This link joins the shoulder and elbow drives of a robot arm; 40 a year. Both axes run along y, at x = 0 and x = 380 mm. The arm's middle plane is y = 0, and the link lies on its negative side.

| | Shoulder | Elbow |
|---|---|---|
| Drive's output face, y | -91 | -77 |
| Output ring | 67 mm | 54 mm |
| Threads, first 22.5° from z | 8 x M8 on 42 mm | 8 x M6 on 32 mm |
| Fixed drum round it, ending 2 mm short of the face | 85 mm | 70 mm |
| Housing barrel, ending at y | 118 mm, -78 | 96 mm, -66 |
| Hollow shaft | 16 mm | 12 mm |
| Cover on the outer side: opening; two M3 along z | 78 mm; on 88 mm | 58 mm; on 68 mm |

A harness passes from one hollow shaft to the other, out of sight, and turns into the link through rubber grommets made for 19 and 15 mm holes. The drives peak at 200 and 107 N m. About 140 N hangs from the elbow in the plane y = 0. Stay inside y = -150.

The link must be stiff, hollow for the harness and open at both hubs. A sand casting in A356 gives that with one core, and a pattern is affordable at 40 a year. The mould parts at z = 0. Only the hubs' end faces, recesses, seats, cover openings and holes are machined, from both sides.

The hubs are 118 and 96 mm across, like the barrels they face, and clear them by 1 mm. A 1.5 mm deep pilot centres each on its output ring. Recesses of 88 and 73 mm clear the fixed drums. Webs of 9.5 and 8.5 mm, spot-faced to 8 and 7 mm under the heads, carry the screws, which go in through the cover openings.

Between the hubs runs a closed tube with 4 mm walls, because the load hangs beside the link and twists it. Near the elbow it is about 78 x 49 mm. Taken as an ellipse, its section modulus is 11,600 mm³, so even the full 200 N m gives 17 MPa there, low for this alloy.

The part in CadQuery (millimetres):

```python
"""Upper link."""

import math
import cadquery as cq

UPPER_ARM = 380
FIT = 0.04
LEAD_IN = 0.5
PILOT = 1.5  # depth of the recess that centres a link on its output ring
CAP_RING = 9
CAP_SCREW = (3, 6)


class Size:
    """One size of two-axis module."""

    def __init__(self, barrel, wall, front, pitch_seat, cap, cap_circle, opening,
                 bearing, ring, out_circle, out_bolts, tube, seat, web, hub_out):
        self.barrel = barrel  # housing: outside, wall, reach of the pitch barrel to the link, gear seat
        self.wall = wall
        self.front = front
        self.pitch_seat = pitch_seat
        self.cap = cap  # cap, its screw circle and the opening under it
        self.cap_circle = cap_circle
        self.opening = opening
        self.bearing = bearing  # gear: bearing, output ring and its screws
        self.ring = ring
        self.out_circle = out_circle
        self.out_bolts = out_bolts
        self.tube = tube  # output tube (outside, wall)
        self.seat = seat
        self.web = web  # the link's plate under the output screws
        self.hub_out = hub_out  # the link's cap face, from the arm's middle plane
        self.pitch_out = pitch_seat + seat


LARGE = Size(barrel=118, wall=5, front=78, pitch_seat=50, cap=102, cap_circle=88, opening=78,
             bearing=85, ring=67, out_circle=42, out_bolts=(8, 20, 8), tube=(16, 1.5), seat=41, web=8, hub_out=138)
MEDIUM = Size(barrel=96, wall=4, front=66, pitch_seat=42, cap=80, cap_circle=68, opening=58,
              bearing=70, ring=54, out_circle=32, out_bolts=(6, 16, 8), tube=(12, 1), seat=35, web=7, hub_out=121)
UPPER_ROWS = [(0, -132, -83, 55, 3), (60, -133, -81, 53, 2.7), (190, -129, -71, 46, 2.6), (320, -118, -69, 39, 2.8), (UPPER_ARM, -116, -71, 37, 3)]
LINK_WALL = 4
PITCH = {3: 0.5}
CLEAR = {6: 6.6, 8: 9}
CAP_HEAD = {6: (10, 5), 8: (13, 6)}  # head, key


def row_at(rows, station):
    """A row between the given ones, on curves that never overshoot them."""
    steps = [b[0] - a[0] for a, b in zip(rows, rows[1:])]
    rates = [[(v - u) / h for u, v in zip(a, b)] for a, b, h in zip(rows, rows[1:], steps)]
    slopes = [rates[0], *([2 * p * q / (p + q) if p * q > 0 else 0 for p, q in zip(a, b)] for a, b in zip(rates, rates[1:])), rates[-1]]
    k = min(max(sum(r[0] <= station for r in rows) - 1, 0), len(steps) - 1)
    t, h = (station - rows[k][0]) / steps[k], steps[k]
    return [(1 + 2 * t) * (1 - t) ** 2 * a + t * (1 - t) ** 2 * h * p + t * t * (3 - 2 * t) * b + t * t * (t - 1) * h * q
            for a, b, p, q in zip(rows[k], rows[k + 1], slopes[k], slopes[k + 1])]


def skin_point(rows, station, angle, grow=0):
    """A point of the skin through rows (x, y0, y1, half height, fullness), moved out along its normal by grow."""
    def point(x, a):
        _, y0, y1, half, n = row_at(rows, x)
        c, s = math.cos(math.radians(a)), math.sin(math.radians(a))
        r = (abs(c) ** n + abs(s) ** n) ** (-1 / n)
        return cq.Vector(x, (y0 + y1) / 2 + (y1 - y0) / 2 * r * c, half * r * s)
    around = point(station, angle + 0.1) - point(station, angle - 0.1)
    along = point(station + 0.1, angle) - point(station - 0.1, angle)
    normal = around.cross(along).normalized()
    flat = cq.Vector(0, normal.y, normal.z)
    return point(station, angle) + flat * (grow / flat.Length ** 2)


def even_stations(rows, first, last, count):
    """Stations at even steps along the skin, so closer together where it closes."""
    fine = [row_at(rows, first + (last - first) * k / 400) for k in range(401)]
    run = [0]
    for a, b in zip(fine, fine[1:]):
        run.append(run[-1] + math.hypot(b[0] - a[0], max(abs(v - u) for u, v in zip(a[1:4], b[1:4]))))
    stations = []
    for k in range(count):
        s = run[-1] * k / (count - 1)
        i = min(sum(r <= s for r in run), 400) - 1
        stations.append(fine[i][0] + (last - first) / 400 * (s - run[i]) / (run[i + 1] - run[i]))
    return stations


def skin(rows, grow=0, span=None, count=18, seam=47):
    """A smooth solid along x through the rows."""
    wires = []
    for station in even_stations(rows, *(span or (rows[0][0], rows[-1][0])), count):
        points = [skin_point(rows, station, seam + 10 * j, grow) for j in range(36)]
        edge = cq.Edge.makeSpline(points, periodic=True, parameters=list(range(37)))
        wires.append(cq.Wire.assembleEdges([edge]))
    return cq.Workplane(obj=cq.Solid.makeLoft(wires))


def spun(corners, x):
    """A round piece about the hub's axis at x, from (radius, y) corners."""
    return cq.Workplane("XY").polyline(corners).close().revolve(360, (0, 0, 0), (0, 1, 0)).translate((x, 0, 0))


def hub_skin(s, x):
    """A barrel with the rounded shoulder that the cap sits on."""
    r, cap = s.barrel / 2, s.cap / 2 + 0.5
    face, end = -s.hub_out, -s.front - 1
    return (
        spun([(0, face), (cap, face), (r, face + r - cap - 1), (r, end), (0, end)], x)
        .edges("%CIRCLE").edges(">>Y[1]").fillet(1.7 * (r - cap))
    )


def hub_room(s, x):
    length = s.hub_out - s.pitch_out - s.web - 1.5
    return (
        cq.Workplane("XZ", origin=(x, -s.hub_out + CAP_RING, 0))
        .circle(s.barrel / 2 - s.wall).extrude(-(length - CAP_RING))
        .faces("<Y").edges().fillet(4)
        .faces(">Y").edges().fillet(3)
    )


def hub_web(s, x):
    """The end of a hub that stays solid for the gear's seat."""
    return cq.Workplane("XZ", origin=(x, -s.pitch_out - s.web - 2, 0)).circle(s.barrel / 2 - 1).extrude(-60)


def gear_port(s, x):
    bearing, ring, tube = (s.bearing + 3) / 2, (s.ring + FIT) / 2, (s.tube[0] + 3) / 2
    front, seat = -s.front - 1, -s.pitch_out
    end = seat - s.web - 3
    return spun([(0, front), (bearing, front), (bearing, seat + PILOT),
                 (ring + LEAD_IN, seat + PILOT), (ring, seat + PILOT - LEAD_IN), (ring, seat),
                 (tube, seat), (tube, end), (0, end)], x)


def cap_port(s, x):
    r, face = s.opening / 2, -s.hub_out
    return spun([(0, face), (r + LEAD_IN, face), (r, face + LEAD_IN), (r, face + CAP_RING + 1), (0, face + CAP_RING + 1)], x)


UPPER_HUBS = [(LARGE, 0), (MEDIUM, UPPER_ARM)]

link = skin(UPPER_ROWS)
for hub in UPPER_HUBS:
    link = link.union(hub_skin(*hub))

room = skin(UPPER_ROWS, -LINK_WALL, (30, UPPER_ARM - 25))
for hub in UPPER_HUBS:
    room = room.cut(hub_web(*hub))
for hub in UPPER_HUBS:
    room = room.union(hub_room(*hub))
link = link.cut(room)

for s, x in UPPER_HUBS:
    link = link.cut(gear_port(s, x)).cut(cap_port(s, x))

    # output screws
    d, _, count = s.out_bolts
    link = (
        link.copyWorkplane(cq.Workplane("XZ", origin=(x, -s.pitch_out - s.web - 3, 0)))
        .polarArray(s.out_circle / 2, 180 / count, 360, count)
        .cboreHole(CLEAR[d], CAP_HEAD[d][0] + 1, 3, s.web + 3)
    )

    # cap screws: thread, then the tap's run-out
    d, depth = CAP_SCREW[0], CAP_SCREW[1] - 1
    link = (
        link.copyWorkplane(cq.Workplane("XZ", origin=(x, -s.hub_out, 0)))
        .pushPoints([(0, s.cap_circle / 2), (0, -s.cap_circle / 2)])
        .cboreHole(d - PITCH[d], d, depth, depth + 3 * PITCH[d])
    )

result = link
```
